Inside each pole of a 400 A breaker, this conductor carries the current along the chamber floor from the overload heater to the flexible braid, and it ties together the two plates that hold the contact arm's pivot. Measured from the pivot axis toward the load end, the heater's 20 mm wide foot lands flat from 38 to 48 mm and the braid's 24 mm wide foot covers 24 to 37 mm, both on the front face; the pivot plates stand on the same floor, 25 mm apart inside and reaching 27 mm back, and pass the arm's load straight into it. The floor has two 4.5 mm holes, 12 mm apart and 18.5 mm from the axis, reached from behind through 3.5 mm of moulding; about 41 mm from the axis everything must pass a steel armature's opening, 26.4 mm wide and 10 mm high including the 3.04 mm heater foot, and 180,000 are needed a year.

The job is to carry 400 A over a short distance and to give four neighbours a flat place to join, so a plain blanked copper plate is enough. It is 25 mm wide, which sets the spacing of the pivot plates and leaves 0.7 mm a side in the armature's opening. At 4.76 mm thick it has 119 mm², or 400/119 = 3.4 A/mm². With the heater's foot on top the stack is 7.8 mm high, under the 10 mm limit.

The length is 37 mm. It takes in the heater's flat, the braid's foot and 12.5 mm of straight edge for brazing each pivot plate. Two M4 threads are tapped straight into the copper, so no nuts are needed in the live chamber. They lie beyond the braid's foot, where almost no current flows, so they do not narrow its path. An M4 × 8 screw from behind then engages 4.5 mm and stops just under the front face. The corners have a 2.5 mm radius and the plate is silver plated.

The model, in OpenSCAD:

```openscad
// Strap. From the heater to the braid; the pivot plates are brazed to its edges.
// y runs from the breaker's load end toward the pivot axis, which lies at y = 102; z = 0 is the rear face, on the chamber floor.

$fn = 96;

SIDES = [-1, 1];
BAR_T = 4.76;
STRAP_W = 25;
STRAP = [53, 90];
STRAP_SCREWS = [for (s = SIDES) [s * 6, 83.5]];
corner_radius = 2.5;
screw_diameter = 4;
eps = 0.01;

module outline() {
    offset(r = corner_radius)
        offset(delta = -corner_radius)
            translate([-STRAP_W / 2, STRAP[0]])
                square([STRAP_W, STRAP[1] - STRAP[0]]);
}

difference() {
    linear_extrude(BAR_T)
        outline();

    for (place = STRAP_SCREWS)
        translate([place[0], place[1], -eps])
            cylinder(d = screw_diameter, h = BAR_T + 2 * eps);
}
```
